On a vehicle lift, a toothed rack locks each swing arm. This piece carries the rack, guides it up and down, and takes most of its side load. Heights from the carriage's top face.
- Carriage walls: 0 to -12 mm and -108 to -120 mm, on one vertical axis.
- Rack: 20 mm thick with a 22 mm seat hole. Locked, it lies at 0; with the carriage at the floor, it is pushed up 28 mm.
- Below: a separate foot, 20 mm long, threaded M8, which meets the floor plate 142 mm under the datum when the carriage is down. A spring of 17.8 mm inside diameter surrounds it.
- Above the rack: a washer 2 mm thick and a knob threaded M8, 14.5 mm deep.
- Side load 48.5 kN, centred 10 mm above the datum.
- Wet floor.
- 1,600 a year; it goes in from above.

Side load sets the size. At the root of the rack's seat, 48.5 kN × 10 mm = 485 N·m bends a 21.9 mm section to 470 MPa. Structural steel would yield, so I turn the plunger from 42CrMo4 bar, bought quenched and tempered, and zinc plate it against the wet.

The body is 24 mm in diameter, to slide in the upper wall, and its shoulder lifts the rack. Below, it steps down to a 14 mm tail guided by the lower wall. The two walls keep it upright.

The seat is 19.5 mm long, half a millimetre less than the rack, so the knob and washer clamp the rack itself. Each end has an M8 stud; the lower one has a relief so that the foot seats on the shoulder.

Tightening the foot needs something to hold against. A 5 mm cross hole for a bar lies in the seat, 13 mm above its root, where bending is small and the rack later hides it.

CAD program (OpenSCAD, mm):

```openscad
/*
Plunger, built up from its lower end at z = 0.

The carriage's top face is at z = 166 when locked, and at z = 138 with the carriage at the floor.
SUPPORT_Z, SUPPORT_TOP, LOCK_Z and PLUNGER_STEP_Z are heights above the floor plate's underside, with the carriage at the floor.
*/

$fn = 96;

BASE_T = 20;
SUPPORT = [100, 120];
SUPPORT_T = 12;
SUPPORT_Z = 42;
SUPPORT_TOP = SUPPORT_Z + SUPPORT[1];
LOCK_T = 20;
LOCK_SEAT = 22;
LOCK_LIFT = 28;
PLUNGER_D = 24;
PLUNGER_TAIL = 14;
PLUNGER_STUD = 8;
PLUNGER_RELIEF = [6, 3];
PLUNGER_BODY = [17, 20];
TOMMY_D = 5;
TOMMY_Z = 179;
LOCK_Z = SUPPORT_TOP + LOCK_LIFT;
PLUNGER_STEP_Z = SUPPORT_Z + SUPPORT_T + LOCK_LIFT + 2;

// Height at which step i starts.
function step_z(steps, i) = i == 0 ? 0 : step_z(steps, i - 1) + steps[i - 1][1];

// A round piece along z from its steps, each [diameter, length], with both ends chamfered.
module turned(steps, chamfer) {
    last = len(steps) - 1;
    rotate_extrude()
        polygon([
            [0, 0],
            [steps[0][0] / 2 - chamfer, 0],
            for (i = [0 : last])
                let (
                    r = steps[i][0] / 2,
                    z0 = step_z(steps, i) + (i == 0 ? chamfer : 0),
                    z1 = step_z(steps, i + 1) - (i == last ? chamfer : 0)
                )
                each [[r, z0], [r, z1]],
            [steps[last][0] / 2 - chamfer, step_z(steps, last + 1)],
            [0, step_z(steps, last + 1)]
        ]);
}

PLUNGER = [
    [PLUNGER_STUD, 13],
    PLUNGER_RELIEF,
    [PLUNGER_TAIL, PLUNGER_STEP_Z - BASE_T - PLUNGER_BODY[1]],
    [PLUNGER_D, LOCK_Z - PLUNGER_STEP_Z],
    [LOCK_SEAT - 0.1, LOCK_T - 0.5],
    [PLUNGER_STUD, 14.5]
];

module tommy_hole() {
    translate([0, 0, TOMMY_Z])
        rotate([90, 0, 0])
            cylinder(d = TOMMY_D, h = 2 * PLUNGER_D, center = true);
}

difference() {
    turned(PLUNGER, chamfer = 1);
    tommy_hole();
}
```
